A gear hangs on the downward shaft of a robot's slewing motor and must be kept from sliding off. The shaft is 28 mm across and has an M8 thread in its end, which stops 1 mm inside the gear's 28 mm bore. There the bore opens downward into a 37 mm recess, and the step between the two is the only face to bear on; an 8 mm keyway cuts through it to 17.3 mm from the axis. The screw has a 13 mm head and is tightened to 8 kN. The teeth are straight and give no thrust. It runs in grease, and 300 are needed a year.

The part has to bridge a 28 mm hole and press on a narrow step. A plain disc does it: 35 mm across, which leaves 1 mm all round in the recess and 3.5 mm of bearing on the step. Its 9 mm hole clears the M8 screw. As the shaft ends short of the step, the disc clamps the gear and not the shaft.

Thickness comes from bending between screw head and step: 8,000 x (15.75 - 5.5) / π = 26,100 N mm across the diameter. At 5 mm thick this gives 26,100 / 108 = 240 MPa, which C45 bears. At 3 mm it would be 670 MPa, and the disc would dish.

It is faced, drilled and parted from bright bar in one chucking, then blackened.

The model, in CadQuery:

```python
"""Pinion washer."""

import cadquery as cq

CLEAR = {3: 3.4, 4: 4.5, 5: 5.5, 6: 6.6, 8: 9, 10: 11, 12: 13.5, 16: 17.5}
END_M = 8
WASHER_D = 35
WASHER_T = 5

washer = (
    cq.Workplane("XY")
    .circle(WASHER_D / 2)
    .circle(CLEAR[END_M] / 2)
    .extrude(WASHER_T)
)

result = washer
```
